Needed: the front closure of a 10 mm air cylinder, sealing both the bore and a moving piston rod at up to 8 bar. Datum: the joint between cylinder body and head; depths rearwards.
- Body: seat 11.5 mm wide to depth 1.0, then the 10 mm bore, whose lead-in ends at about depth 1.5.
- Head: recess 8.0 mm wide and 1.2 mm deep, ahead of the joint, its mouth chamfered 0.3 mm. This piece must centre the head on the bore, and must not hold the joint open.
- Rod: 3.95 mm, hardened and ground, 0.4 m/s.
- The piston stops against the rear end, which must lie at depth 5.0. An air passage opens from depth 5.1.
- Load: 190 N forwards.
- 5 to 50 °C, greased; 4,000 a year.

The gland touches a sliding rod and takes the piston's stop, so I want a plastic that slides well and does not creep much. Acetal turned from bar does both, and every surface is round about one axis.

A flange of 11.4 x 0.9 mm sits in the 1.0 mm seat, so the head closes on the body and not on plastic. A 7.94 mm spigot enters the head and a 9.94 mm one the bore. Both have 0.06 mm of play, which leaves room for warmth and for anodising.

The two ring grooves lie at the same depth, 1.5 to 3.0 mm, to keep the gland short. About 1.3 mm of wall remains between them. Both take 1 mm cord. The still ring in the bore is squeezed 20%, the sliding one on the rod only 10%, for less friction.

The 190 N passes into the head over roughly 44 mm², a little over 4 MPa. The rod's bore is 4.05 mm, chamfered at the front.

The model, in FreeCAD:

```python
"""Gland."""

import FreeCAD as App
import Part
from FreeCAD import Vector

LEAD = 0.3  # lead-in chamfers
BORE = 10
PILOT_D = 8
GLAND_L, GLAND_PILOT_L, GLAND_PLAY, GLAND_BORE = 5, 1, 0.06, 4.05
FLANGE_D, FLANGE_L = 11.4, 0.9  # thinner than its seat, so that the head is screwed down on metal
GLAND_GROOVE_AT, GLAND_GROOVE_W, GLAND_GROOVE_D, ROD_GROOVE_D = 1.5, 1.5, 8.4, 5.75


def half_section(*corners):
    """Half section of a round piece about z, from (diameter, z) corners."""
    points = [Vector(d / 2, 0, z) for d, z in corners]
    return Part.Face(Part.makePolygon(points + points[:1]))


pilot, spigot = PILOT_D - GLAND_PLAY, BORE - GLAND_PLAY
start, end = GLAND_GROOVE_AT, GLAND_GROOVE_AT + GLAND_GROOVE_W
section = half_section(
    (GLAND_BORE, LEAD - GLAND_PILOT_L), (GLAND_BORE + 2 * LEAD, -GLAND_PILOT_L),
    (pilot - 2 * LEAD, -GLAND_PILOT_L), (pilot, LEAD - GLAND_PILOT_L), (pilot, 0),
    (FLANGE_D, 0), (FLANGE_D, FLANGE_L), (spigot, FLANGE_L),
    (spigot, start), (GLAND_GROOVE_D, start), (GLAND_GROOVE_D, end), (spigot, end),
    (spigot, GLAND_L - LEAD), (spigot - 2 * LEAD, GLAND_L), (GLAND_BORE, GLAND_L),
    (GLAND_BORE, end), (ROD_GROOVE_D, end), (ROD_GROOVE_D, start), (GLAND_BORE, start))
gland = section.revolve(Vector(0, 0, 0), Vector(0, 0, 1), 360)

result = gland
Part.show(result)
```
